Background: this is the long member between the shoulder and elbow joints of a 5 kg robot arm. It also houses the arm's wiring.

- At each end it is held in a collar with a Ø82 pocket, 28 mm deep. The pocket floors are 263 mm apart, and each has a Ø70 opening.
- A 3 mm dowel stands 4.2 mm out of each floor, 39 mm from the axis. Both dowels lie on one line along the arm, and they must hold the two ends to the same angle within 0.1°.
- Collar screws with 7 mm heads pass outside, parallel to the axis, on Ø98.
- A coil of spare cable, up to Ø55, lies inside.
- Peak bending 294 N·m.
- Indoor use, 1,500 a year.

Bending and a clear inside both call for a round tube, and straight 6061-T6 needs only a lathe and one slotting cut at each end.

I make it Ø84 with a 74 mm bore. The cable coil has room, and the screw heads, which come in to radius 45.5, pass 3.5 mm clear. The ends are turned to Ø81.9 over 28.1 mm, which leaves 0.05 mm all round for glue and a shoulder that runs up to the collar's lip. These ends are the weakest section: 294,000 N·mm over 17,990 mm³ is 16 MPa, low for this alloy.

A 3.05 mm slot at each end, on the same line, takes the dowel. The 0.05 mm of play at a radius of 39 mm is 0.07° in all. The chamfered ends help the tube into the glued pocket.

The part in CadQuery (millimetres):

```python
"""Upper arm tube."""

import cadquery as cq

UPPER_ARM = 408
BOND = 0.1  # on the diameter of a bonded tube joint
LEAD_IN = 0.5
PORT_RIM = 70.5
UPPER_D = 84
UPPER_BORE, UPPER_SPIGOT, UPPER_LAP = 74, 82, 28
COLLAR_LENGTH = 30
DOWEL_SLOT = 3.05
DOWEL_SLOT_LENGTH = 4.5
UPPER_TUBE = UPPER_ARM - 2 * (PORT_RIM + COLLAR_LENGTH - UPPER_LAP)

spigot = UPPER_SPIGOT - BOND
shoulder = UPPER_LAP + 0.1

tube = (
    cq.Workplane("XY")
    .circle(spigot / 2)
    .extrude(UPPER_TUBE)
    .faces("<Z or >Z")
    .edges()
    .chamfer(1)
)
middle = (
    cq.Workplane("XY", origin=(0, 0, shoulder))
    .circle(UPPER_D / 2)
    .extrude(UPPER_TUBE - 2 * shoulder)
)
bore = cq.Workplane("XY").circle(UPPER_BORE / 2).extrude(UPPER_TUBE)
tube = (
    tube.union(middle)
    .cut(bore)
    .faces("<Z or >Z")
    .edges(cq.selectors.RadiusNthSelector(0))
    .chamfer(LEAD_IN)
)

# a slot in each end for its collar's dowel
slots = (
    cq.Workplane(cq.Plane(origin=(0, 0, 0), xDir=(0, 0, 1), normal=(1, 0, 0)))
    .pushPoints([(0, 0), (UPPER_TUBE, 0)])
    .slot2D(2 * DOWEL_SLOT_LENGTH + DOWEL_SLOT, DOWEL_SLOT)
    .extrude(UPPER_D)
)

result = tube.cut(slots)
```
